Two small hatches on a show robot, one of them over the battery, must open by hand without tools and stay shut while it walks. This part sits on the hatch's face and turns on an M2 screw with a locked nut. Measured from the screw's axis and the hatch's face, an O-ring of 8 mm bore and 1 mm cord lies round a low boss and is squeezed to 0.8 mm. A fixed catch hangs over each hatch, with its underside 4 mm up at the battery and 4.05 mm up at the other. The catch's tip is 6.1 mm from the axis and 4.8 wide, and it widens to at most 7.4 mm at a distance of 9.5. The recess round the part is at least 21 mm wide. Ten a year are needed, for dry indoor use.

The hatch has to be held at every angle but one. A disc does that: its rim lies under the catch until a notch comes round and lets the catch through.

The disc is 19 mm wide, so it reaches 3.4 mm under the catch's tip and keeps 1 mm to the recess. It is 3 mm thick. Standing on the O-ring at 0.8 mm, it leaves 0.2 mm under the battery hatch's catch and 0.25 mm under the other. The ring's friction keeps it where it was turned; I expect about 5 N at the rim, to be tested.

The notch is 4.4 mm deep, which passes the tip with 1 mm to spare, and it flares to 9.8 mm at the rim, so the setting need not be exact. A groove 0.8 mm deep takes a thumbnail. It prints flat on its back in PETG without supports.

The model, in CadQuery:

```python
"""Latch. A disc with a notch in its rim and a groove for a thumbnail."""

import cadquery as cq

LATCH_D, LATCH_T, LATCH_NOTCH, LATCH_GAP = 19, 3, (8.5, 4.4), 0.8  # an O-ring, squeezed in the gap, makes it stay: about 5 N at the rim
SCREW_D, SCREW_HEAD, SCREW_PLAY = 2, 4, 0.35  # ISO7045 M2x6

r, (wide, deep), face = LATCH_D / 2, LATCH_NOTCH, LATCH_GAP + LATCH_T

notch = (
    cq.Workplane("XY")
    .polyline([(r - deep, -wide / 2 + 0.5), (r, -wide / 2 - 1.2), (r, wide / 2 + 1.2), (r - deep, wide / 2 - 0.5)])
    .close()
    .extrude(face)
)

groove = (
    cq.Workplane("XY", origin=(0, 0, face - 0.8))
    .moveTo(-0.6, -r + 1)
    .lineTo(0.6, -r + 1)
    .lineTo(0.6, -2.8)
    .lineTo(-0.6, -2.8)
    .close()
    .extrude(0.8)
)

latch = (
    cq.Workplane("XY", origin=(0, 0, LATCH_GAP))
    .circle(r)
    .extrude(LATCH_T)
    .faces(">Z")
    .edges()
    .chamfer(0.5)
    .faces(">Z")
    .workplane(origin=(0, 0, face))
    .cboreHole(SCREW_D + SCREW_PLAY, SCREW_HEAD + 0.6, face - LATCH_T)
    .cut(notch)
    .cut(groove)
)

result = latch
```
